A 45 kW motor drives a compressor rotor at 2,970 rpm through an elastic coupling. This is the half on the rotor's shaft. Datum: the shaft's shoulder, along its axis.

- Shaft Ø45, 65 long, with a key 14 × 9 × 56 at mid-length that stands 3.5 out of it.
- Torque 145 N·m in service, 330 N·m at starting.
- An elastic spider lies from 67 to 93. It has eight legs, each 18° wide, reaching out to Ø116, on a ring of Ø66 outside.
- The motor's half starts at 95, and grips the spider between the same legs from the other side.
- A housing with a 135 bore is passed over the hub once it is on the shaft.
- The hub must not creep along the shaft.
- 600 a year.

Eight legs of 18° leave eight spaces of 27°, shared by two halves. So this hub has four jaws, each 27° wide. They are 28 long in the 30 mm between the hubs, which leaves 2 mm at the tips.

The jaws lie between Ø68 and Ø118. The inside clears the spider's ring by 1 mm, and the outside passes the 135 bore. At starting, 330 N·m at a mean radius of 46.5 is 7.1 kN, or 1.8 kN a leg. On about 24 × 24 mm that is 3 MPa, which polyurethane can bear.

C45 bar is turned, then the jaws are milled and the keyway is broached through. The body is only Ø98; an 18 mm flange widens it under the jaws. The key's sides see 330 / 0.0225 = 14.7 kN on 3.5 × 42 mm, or 100 MPa, well within C45.

A radial M10 thread at mid-length takes a set screw that presses on the key and holds the hub in place.

The model, in build123d:

```python
"""Rotor hub."""

from math import cos, radians, sin, tan
from build123d import *

ORIGIN, X, Y, Z = Vector(0, 0, 0), Vector(1, 0, 0), Vector(0, 1, 0), Vector(0, 0, 1)
CUT = Mode.SUBTRACT
KEYS = {24: (8, 7, 4, 3.3), 45: (14, 9, 5.5, 3.8), 55: (16, 10, 6, 4.3)}  # DIN 6885: width, height, depth in shaft and hub
ROTOR_SHAFT = 45
HUB_L = 65
HUB_D = 98
JAW_D = 118
JAW_L = 28
JAW_ANGLE = 27
JAW_BORE = 68
JAW_FLANGE_T = 18
JAWS = 4
HUB_SCREW = 10


def plane(at=ORIGIN, along=Z, across=None):
    along = Vector(along)
    return Plane(at, x_dir=across or (Y if abs(along.X) > 0.99 else X - along * along.X), z_dir=along)


def polar(r, angle, centre=(0, 0)):
    return (centre[0] + r * cos(radians(angle)), centre[1] + r * sin(radians(angle)))


def route(points, radii, close=False):
    """Straight runs through the points, with an arc of the given radius at each corner; a negative one is a chamfer."""
    points, ends, edges = [Vector(p) for p in points], [], []
    for k, (p, r) in enumerate(zip(points, radii)):
        if r:
            a, b = (points[k - 1] - p).normalized(), (points[(k + 1) % len(points)] - p).normalized()
            half = radians(a.get_angle(b)) / 2
            arc = (p + a * (r / tan(half)), p + (a + b).normalized() * (r / sin(half) - r), p + b * (r / tan(half)))
            ends.append(arc if r > 0 else (p - a * r, p - b * r))
        else:
            ends.append((p,))
    for here, onward in zip(ends, ends[1:] + ends[:1] * close):
        if len(here) > 1:
            edges.append(Edge.make_three_point_arc(*here) if len(here) == 3 else Edge.make_line(*here))
        if (onward[0] - here[-1]).length > 1e-6:
            edges.append(Edge.make_line(here[-1], onward[0]))
    return Wire(edges)


def outline(points):
    """A sketch through (u, v) or (u, v, corner radius)."""
    face = Face(route([p[:2] for p in points], [p[2] if len(p) > 2 else 0 for p in points], close=True))
    return face if face.normal_at().Z > 0 else -face


def span(us, vs, r=0):
    return outline([(us[0], vs[0], r), (us[1], vs[0], r), (us[1], vs[1], r), (us[0], vs[1], r)])


def disc(d, at=(0, 0)):
    return Face(Wire.make_circle(d / 2, Plane((*at, 0))))


def prism(sketches, start, end, on=Plane.XY, mode=Mode.ADD, taper=0):
    """Extrudes a sketch, or several, from start to end along the plane's normal."""
    faces = [on.offset(start) * s for s in (sketches if isinstance(sketches, list) else [sketches])]
    extrude(Sketch(faces), abs(end - start), dir=on.z_dir * (1 if end > start else -1), taper=taper, mode=mode)


def holes(d, spots, start, end, on=Plane.XY):
    prism([disc(d, s) for s in spots], start, end, on, CUT)


def turned(profile, on=Plane.XY, mode=Mode.ADD):
    """Revolves (radius, height) or (radius, height, corner radius) about the plane's normal."""
    revolve(on.location * (Plane.XZ * outline(profile)), Axis(on.origin, on.z_dir), mode=mode)


def stepped(start, steps, on=Plane.XY, bore=0, mode=Mode.ADD, r=0):
    """A shaft, bush or stepped bore from start: each step is (diameter, where it ends); r rounds the shoulders."""
    profile = [(bore / 2, start)]
    for d, end in steps:
        profile += [(d / 2, profile[-1][1], r), (d / 2, end, r)]
    turned(profile + [(bore / 2, steps[-1][1])], on, mode)


def port(at, into, *steps):
    """A drilling from a face: each step is (diameter, depth)."""
    stepped(0, steps, plane(at, into), mode=CUT)


def keyed_bore(d, start, end, on=Plane.XY):
    width, _, _, depth = KEYS[d]
    holes(d, [(0, 0)], start, end, on)
    prism(span((-width / 2, width / 2), (0, d / 2 + depth)), start, end, on, CUT)


def jaw_gap():
    """The room between two jaws, as the cutter sweeps it."""
    first, last = (45 + JAW_ANGLE) / 2, (45 - JAW_ANGLE) / 2 + 360 / JAWS
    return outline([(0, 0, 11), (*polar(0.75 * JAW_D, first), 11), (*polar(0.75 * JAW_D, last), 11)])


bore = ROTOR_SHAFT

neck, top = HUB_L - JAW_FLANGE_T, HUB_L + JAW_L
with BuildPart() as hub:
    turned([(bore / 2, 0, -1), (HUB_D / 2, 0, -2), (HUB_D / 2, neck, 3), (JAW_D / 2, neck, -1), (JAW_D / 2, top, -1), (JAW_BORE / 2, top, -1), (JAW_BORE / 2, HUB_L), (bore / 2, HUB_L)])
    prism([Rot(0, 0, 360 * k / JAWS) * jaw_gap() for k in range(JAWS)], HUB_L, top, mode=CUT)
    keyed_bore(bore, 0, HUB_L)
    port((0, HUB_D / 2, HUB_L / 2), -Y, (HUB_SCREW, HUB_D / 2))  # set screw on the key

result = hub.part
```
